A robot's lamp chamber has a quartz pane that wraps its front and both sides, its edge in a soft channel. This part backs the channel along the top, so that a push can't drive the pane inward. It hangs under a flat roof plate. 200 a year.

Origin: chamber axis, front toward −y, heights down from the roof plate.
- The channel's back follows x = ±156.6 and y = −181.6, with 73.6 mm corners, and needs backing as far as y = 50.
- The roof plate is 1.9 mm thick, with 4.5 mm holes at (±151.6, 40), (±151.6, −108) and (±83, −176.6) for M4 × 8 screws from above.
- The window's visible edge begins 6.7 mm down.
- Lamps reach 143 mm from the axis.

Take half of a 150 N push. Strong UV-C and lamp heat act all the time.

Constant UV-C rules out plastic, and the part should reflect light rather than soak it up. I choose 5052 aluminium, bright-anodised.

It is a flat U-shaped rail, so laser cutting from plate gives the whole outline, corners included, without bending. The outer edge follows the channel's back. At 6.35 mm thick it stays just above the window's visible edge and takes the full 6.1 mm that the screws reach through the roof plate. The threads are in the rail itself, so no loose nuts hang in the lamp chamber.

The rail is 10 mm wide. That leaves 3 mm beside each M4 thread and still clears the side lamps by 3.6 mm. The longest span between screws is 166 mm, across the front. With 75 N in its middle the stress is about 29 MPa and the rail gives 0.2 mm, which the soft channel absorbs.

The part in CadQuery (millimetres):

```python
"""Head bead. z = 0 is its underside, 6.35 mm below the roof plate, and z points up."""

import math
import cadquery as cq

WALL = 3  # of the cover outside the pane
BASE_T = 4.76
PLATE_T = 3.04
PANEL_T = 1.9
BASE_Z = 125
BASE_TOP = BASE_Z + BASE_T
POST_L = 400
DECK_Z = BASE_TOP + POST_L
DECK_TOP = DECK_Z + PLATE_T
TURRET_W = 356
TURRET_L = 406
TURRET_CORNER = 95
TURRET_DRAFT = 3
TURRET_X, TURRET_DY = TURRET_W / 2 - TURRET_CORNER, TURRET_L / 2 - TURRET_CORNER
SILL_Z = 581
GLASS_T = 3
GLASS_INSET = WALL + 2
SEAL_BACK = 3
BEAD_W, BEAD_T, BEAD_END = 10, 6.35, 50  # screwed rails behind the channel
PILLAR_L = 36
FLOOR_Z = DECK_TOP + PILLAR_L
FLOOR_TOP = FLOOR_Z + PANEL_T
CORE_H = 209
ROOF_Z = FLOOR_TOP + CORE_H


def tan(angle):
    return math.tan(math.radians(angle))


def pair(x, y):
    """A place on the left and its twin on the right."""
    return [(x, y), (-x, y)]


def plan(radius, dx, dy):
    """A rectangle with rounded corners of this radius, their centres at (±dx, ±dy)."""
    return cq.Sketch().rect(2 * (dx + radius), 2 * (dy + radius)).vertices().fillet(radius).reset()


def turret_radius(z, inset=0):
    return TURRET_CORNER - inset - (z - SILL_Z) * tan(TURRET_DRAFT)


HEAD_BEAD_R = turret_radius(ROOF_Z, GLASS_INSET + GLASS_T + SEAL_BACK)


def bead_spots(radius):
    x, y = TURRET_X + radius - BEAD_W / 2, TURRET_DY + radius - BEAD_W / 2
    return pair(x, BEAD_END - BEAD_W) + pair(x, -TURRET_DY) + pair(TURRET_X, -y)


radius = HEAD_BEAD_R

inside = cq.Workplane("XY").placeSketch(plan(radius - BEAD_W, TURRET_X, TURRET_DY)).extrude(BEAD_T)
behind = cq.Workplane("XY", origin=(0, BEAD_END, 0)).box(TURRET_W, TURRET_L, BEAD_T, centered=(True, False, False))
holes = cq.Workplane("XY").pushPoints(bead_spots(radius)).circle(4 / 2).extrude(BEAD_T)

rail = (
    cq.Workplane("XY")
    .placeSketch(plan(radius, TURRET_X, TURRET_DY))
    .extrude(BEAD_T)
    .cut(inside)
    .cut(behind)
    .cut(holes)
)

result = rail
```
